Each servo is packed with a light arm for wire pushrods of about 1.3 mm, hooked in at 9, 13.6 or 18.2 mm from the axis. Please design it.

It fits a hardened shaft with the 25-tooth standard spline: 5.9 mm over the teeth, 5.4 mm at their root, 3.8 mm long. There must be no play. An M3 x 5 screw with a button head 5.4 mm across holds it from above and should engage about 3 mm of thread. The servo's case has a flat boss 4.1 mm below the shaft's end, which the arm must not rub.

Design it for a stall at 2.26 N m with the rod in the outermost hole, 124 N. It lives outdoors, in mud and water, from -20 to 60 °C. Output is 20,000 a year.

Acetal suits this arm: it wears well against a wire hook and takes up little water. It is injection moulded, parted at its flat face, with the spline formed in the tool.

The splined bore is 0.025 mm tight a side, so the arm pushes on without play. It is 3.8 mm deep, which leaves 0.3 mm above the boss. The screw's head sits in a recess 6.2 mm across and 1.4 mm deep. That leaves 1.8 mm of plastic under it and 3.2 mm of thread in the shaft.

The arm is 3.9 mm thick and tapers towards a rounded tip. A trough 1.1 mm deep runs along it between two rims, so material stays at the edges, where sideways bending works it. At the trough's inner end, 124 N x 12.7 mm over 42 mm³ gives about 37 MPa. That is acceptable for a short stall, but not for long.

The three rod holes are 1.4 mm. At full stall the innermost one would carry twice the rod force, about 250 N.

CAD program (build123d, mm):

```python
"""Plastic horn, drawn upside down: z runs from its flat face, which is uppermost on the servo, towards the case. The arm points to -x."""

import math
from build123d import *

DRAFT = 0.6
SPLINE_D = 5.9
SPLINE_ROOT_D = 5.4
SPLINE_LAND = 0.1
SPLINE_TEETH = 25
SPLINE_CHAMFER = 0.4
HORN_HOLE_D = 3.2
HORN_T, HORN_H, HORN_HUB_D, HORN_DISC_R, HORN_FILLET = 3.9, 7, 8.6, 5.8, 0.8
HORN_NECK_X, HORN_NECK_HALF, HORN_BULGE = -5.5, 4.55, (-2.8, 5.5)
HORN_ROOT_HALF, HORN_TIP_X, HORN_TIP_R = 4.25, -18.9, 3.3
TROUGH_HALF, TROUGH_DEEP, TROUGH_R, TROUGH_FILLET = (2.6, 1.9), 1.1, 1.2, 0.4
ROD_HOLES, ROD_HOLE_D = (-9, -13.6, -18.2), 1.4
EJECTOR_MARKS, EJECTOR_D, EJECTOR_DEEP = [(-20.6, 0), (-11.3, 1)], 1.9, 0.1
DISC_MARKS, DISC_MARK_D = [(-4.4, y) for y in (-3.7, 3.7)], 1.2
HORN_SPLINE_L, HORN_GRIP = 3.8, 0.025  # tight a side on the shaft's teeth, so that it has no play
HORN_RECESS_D, HORN_RECESS_H = 6.2, 1.4  # for the screw's head
UP = (Align.CENTER, Align.CENTER, Align.MIN)
DOWN = (Align.CENTER, Align.CENTER, Align.MAX)


def level(z, down=False):
    return Plane((0, 0, z), x_dir=(1, 0, 0), z_dir=(0, 0, -1 if down else 1))


def polar(r, degrees):
    return r * math.cos(math.radians(degrees)), r * math.sin(math.radians(degrees))


def spline_flank(grow=0.0):
    """Radius and half angle of a tooth of the serration, at its root and at its tip; grow moves every face outward."""
    root, top, widen = SPLINE_ROOT_D / 2 + grow, SPLINE_D / 2 + grow, grow * math.tan(math.radians(22.5))
    return [(root, 180 / SPLINE_TEETH - math.degrees((SPLINE_LAND / 2 - widen) / root)), (top, math.degrees((SPLINE_LAND / 2 + widen) / top))]


def teeth(plane, count, half):
    """A toothed outline from one flank, straight or curved, with a tooth on +x."""
    root, foot, top, step = half[0], half[1], half[-1], 360 / count
    with BuildLine() as tooth:
        for side in (-1, 1):
            points = [polar(r, side * a) for r, a in half]
            if foot[0] > root[0]:
                Line(*points[:2])
            if len(points) > 2:
                ThreePointArc(*points[1:])
        CenterArc((0, 0), top[0], -top[1], 2 * top[1])
        CenterArc((0, 0), root[0], root[1], step - 2 * root[1])
    outline = Face(Wire([edge.rotate(Axis.Z, k * step) for k in range(count) for edge in tooth.edges()]))
    return plane * (outline if outline.normal_at().Z > 0 else -outline)


def spline(plane, grow=0.0):
    return teeth(plane, SPLINE_TEETH, spline_flank(grow))


def tapered_arm(plane, root_x, root_half, tip_x, tip_r):
    with BuildSketch(plane) as outline:
        lean = math.degrees(math.atan2(root_half, root_x - tip_x) - math.asin(tip_r / math.hypot(root_half, root_x - tip_x)))
        x, y = polar(tip_r, 90 + lean)
        with BuildLine():
            Polyline((tip_x + x, -y), (root_x, -root_half), (root_x, root_half), (tip_x + x, y))
            ThreePointArc((tip_x + x, y), (tip_x - tip_r, 0), (tip_x + x, -y))
        make_face()
    return outline.sketch


with BuildPart() as horn:
    with BuildSketch():
        with BuildLine():
            CenterArc((0, 0), HORN_DISC_R, -90, 180)
            ThreePointArc((0, HORN_DISC_R), HORN_BULGE, (HORN_NECK_X, HORN_NECK_HALF))
            Line((HORN_NECK_X, HORN_NECK_HALF), (HORN_NECK_X, -HORN_NECK_HALF))
            ThreePointArc((HORN_NECK_X, -HORN_NECK_HALF), (HORN_BULGE[0], -HORN_BULGE[1]), (0, -HORN_DISC_R))
        make_face()
    extrude(amount=HORN_T, taper=DRAFT)
    extrude(tapered_arm(Plane.XY, HORN_NECK_X + 1, HORN_ROOT_HALF, HORN_TIP_X, HORN_TIP_R), HORN_T, taper=DRAFT)
    with BuildSketch(level(HORN_T)):
        Circle(HORN_HUB_D / 2)
    extrude(amount=HORN_H - HORN_T, taper=2 * DRAFT)
    rings = horn.edges().filter_by(GeomType.CIRCLE).filter_by(lambda e: e.is_closed).sort_by(Axis.Z)
    fillet(rings[0], HORN_FILLET)
    fillet(horn.edges().sort_by(Axis.Z)[-1], 0.3)

    # trough between the arm's two rims, open at the tip
    with BuildPart(mode=Mode.SUBTRACT) as trough:
        with BuildSketch(level(HORN_T - TROUGH_DEEP)) as plan:
            tip = HORN_TIP_X - HORN_TIP_R
            Polygon((tip, -TROUGH_HALF[1]), (HORN_NECK_X, -TROUGH_HALF[0]), (HORN_NECK_X, TROUGH_HALF[0]), (tip, TROUGH_HALF[1]), align=None)
            fillet(plan.vertices().group_by(Axis.X)[-1], TROUGH_R)
        extrude(amount=TROUGH_DEEP)
        fillet(trough.edges().group_by(Axis.Z)[0].sort_by(Axis.X)[1:], TROUGH_FILLET)
    for marks, d, z in ((EJECTOR_MARKS, EJECTOR_D, HORN_T - TROUGH_DEEP), (DISC_MARKS, DISC_MARK_D, HORN_T)):
        with Locations(*[(x, y, z) for x, y in marks]):
            Hole(d / 2, EJECTOR_DEEP)
    with Locations(*[(x, 0) for x in ROD_HOLES]):
        Hole(ROD_HOLE_D / 2)

    extrude(spline(level(HORN_H - HORN_SPLINE_L), -HORN_GRIP), HORN_SPLINE_L, mode=Mode.SUBTRACT)
    with Locations((0, 0, HORN_H)):
        Cone(SPLINE_D / 2 - SPLINE_CHAMFER, SPLINE_D / 2 + 0.1, SPLINE_CHAMFER + 0.1, align=DOWN, mode=Mode.SUBTRACT)
    Hole(HORN_HOLE_D / 2)
    Cylinder(HORN_RECESS_D / 2, HORN_RECESS_H, align=UP, mode=Mode.SUBTRACT)

result = horn.part
```
